We need the member that carries one long edge of an engine-bay roof.

- It joins two upright posts whose facing sides are 1,545 mm apart. Its top must be level with the posts' tops, and its outer side flush with their outer sides.
- The roof's sheet skirt lies flat against that outer side. It is held by four M6 screws, 240 and 720 mm either side of mid-length, 12 mm below the posts' tops. Nothing may stand proud under the skirt.
- The screws are driven from outside; there is no access behind them once the bay is full.
- Load: half of a 20 kg roof, plus a person leaning on mid-length with 750 N.
- Outdoors, dusty and wet. 200 a year.

A person's weight at mid-length sets the bending: 750 N × 1.545 m / 4 = 290 Nm if the ends are taken as free. Square tube of 40 × 40 × 3 in S235 carries that at about 62 MPa and sags some 3 mm, less once it is welded to the posts.

It is sawn square to 1,545 mm, so it drops between the posts without any shaping. The roof screws need threads in a wall that can't be reached from behind, which calls for rivet nuts. M6 nuts of this kind grip from 3 mm up, so a 2 mm wall would be too thin.

The four 9 mm holes are countersunk to 12 mm, and the nuts' heads sit flush under the skirt. They lie 8 mm above the tube's middle, where the roof's holes are. One drilling jig serves every rail; turned end for end, the same piece fits the other side. Powder coat follows welding.

The part in build123d (millimetres):

```python
"""Top rail. Carries the roof"""

from build123d import *

RIVET_NUT = {6: (9, 12, 14), 8: (11, 14, 16)}  # hole, countersunk head, and length as set
DOOR_FROM = 355
DOOR_TO = 1980
UPRIGHT, TOP_RAIL, FRAME_H = (80, 40, 4), (40, 40, 3), 815
ROOF_SCREWS_X, ROOF_SCREW_Z = (-720, -240, 240, 720), 803


def box_section(w, h, wall):
    """Hollow section to EN 10219."""
    with BuildSketch() as sketch:
        RectangleRounded(w, h, 2 * wall)
        RectangleRounded(w - 2 * wall, h - 2 * wall, wall, mode=Mode.SUBTRACT)
    return sketch.sketch


def sink_nuts(d, spots, way):
    """Countersunk holes for rivet nuts, in the wall that faces way of the piece being built; what they hold lies flat on that wall."""
    hole, head, _ = RIVET_NUT[d]
    with Locations(*[Plane(spot, z_dir=way) for spot in spots]):
        CounterSinkHole(hole / 2, head / 2, depth=6, counter_sink_angle=90)


with BuildPart() as rail:
    extrude(Plane.YZ * box_section(*TOP_RAIL), (DOOR_TO - DOOR_FROM - UPRIGHT[0]) / 2, both=True)
    level = ROOF_SCREW_Z - FRAME_H + TOP_RAIL[1] / 2
    sink_nuts(6, [(x, -TOP_RAIL[0] / 2, level) for x in ROOF_SCREWS_X], (0, -1, 0))

result = rail.part
```
